The turntable of a toy excavator sits on a low box above the chassis. Two of these parts are the long walls of that box. The datum is the slewing axis (x = 0, along the vehicle) and the chassis deck's upper face (y = 0).

- Chassis deck: 2.5 mm thick, with slots 11.9 x 2.4 mm centred at x = ±16. There is free room below it.
- Top plate: its underside is at y = 13.75. It is 2.5 mm thick and 60 mm long, with the same slots at x = ±16.
- A disc turns on the top plate's upper face, so nothing may stand above y = 16.25.
- Two cross walls, 2.5 mm thick, meet this part at x = ±26.5, each with a tab 7 mm high centred at y = 6.75.
- Load: 2.3 N from the superstructure and 5 N of clamping, all of which may fall on one wall.
- Push-together assembly by a child; 40,000 a year.

With 7.3 N at most on a wall under 14 mm high, strength isn't the issue; holding together without glue is. I use 2.5 mm card, die cut, so that tabs and slots come with the outline.

The wall is 60 mm long, as long as the top plate, and fills the 13.75 mm between deck and top. Its edges carry the load, and the tabs only locate it.

Two 12 mm tabs go down through the deck and stand 2.5 mm out below, where there is room, so they hold well. The two upper tabs end flush with the top plate, because the disc sweeps over them.

The slots for the cross walls are 6.9 x 2.4 mm, a press fit on their tabs. They leave 2.3 mm of card to the wall's ends. That is the thinnest spot, but it only keeps the box square.

The part in FreeCAD (millimetres):

```python
"""Pedestal side. The brief's datum, slewing axis and deck's upper face, lies at x = 7, y = 32.25 here."""

import FreeCAD as App
import Part
from FreeCAD import Vector

T = 2.5  # printed paperboard
GRIP = 0.1  # a slot is so much smaller than its tab
PROUD = 2.5  # a tab stands so far out of its slot
TAB_R = 1.2  # lead-in on a tab's corners
LEAD_IN = 0.3
CHASSIS_DECK = (0, 31, 0)
SLEW_U = 7
PEDESTAL_LENGTH = 60
PEDESTAL_TOP = (0, 47.25, 0)
PEDESTAL_TABS = [(SLEW_U - 16, 12), (SLEW_U + 16, 12)]
PEDESTAL_ENDS = [(SLEW_U + way * 26.5, 0, 90) for way in (-1, 1)]
PEDESTAL_END_TABS = [(39, 7)]


def on(seat, along=0):
    turn = App.Rotation(Vector(0, 0, 1), seat[2])
    return App.Placement(Vector(seat[0], seat[1], 0) + turn.multVec(Vector(along, 0, 0)), turn)


def slots(seat, places, width=T):
    """Slots along a seat, for tabs to be pressed into."""
    cutters = []
    for along, length in places:
        x, y = length - GRIP, width - GRIP
        slot = Part.makeBox(x, y, 2 * T, Vector(-x / 2, -y / 2, -T))
        cutters.append(slot.transformed(on(seat, along).toMatrix()))
    return cutters


def tabs(seat, places, way, proud=PROUD):
    """Tabs through the plate on that seat, toward its left (1) or right (-1)."""
    inner, outer, radius = -way * T / 2, way * (T / 2 + proud), TAB_R if proud >= TAB_R else LEAD_IN
    solids = []
    for along, length in places:
        tab = Part.makeBox(length, abs(outer - inner), T, Vector(-length / 2, min(inner, outer), -T / 2))
        corners = [
            e for e in tab.Edges
            if abs(abs(e.CenterOfMass.x) - length / 2) < 1e-4 and abs(e.CenterOfMass.y - outer) < 1e-4
            and abs(e.CenterOfMass.z) < 1e-4
        ]
        solids.append(tab.makeFillet(radius, corners).transformed(on(seat, along).toMatrix()))
    return solids


low, high = CHASSIS_DECK[1] + T / 2, PEDESTAL_TOP[1] - T / 2
side = Part.makeBox(PEDESTAL_LENGTH, high - low, T, Vector(SLEW_U - PEDESTAL_LENGTH / 2, low, -T / 2))
side = side.multiFuse(tabs(CHASSIS_DECK, PEDESTAL_TABS, -1) + tabs(PEDESTAL_TOP, PEDESTAL_TABS, 1, 0))
for seat in PEDESTAL_ENDS:
    for slot in slots(seat, PEDESTAL_END_TABS):
        side = side.cut(slot)

result = side.removeSplitter()
Part.show(result)
```
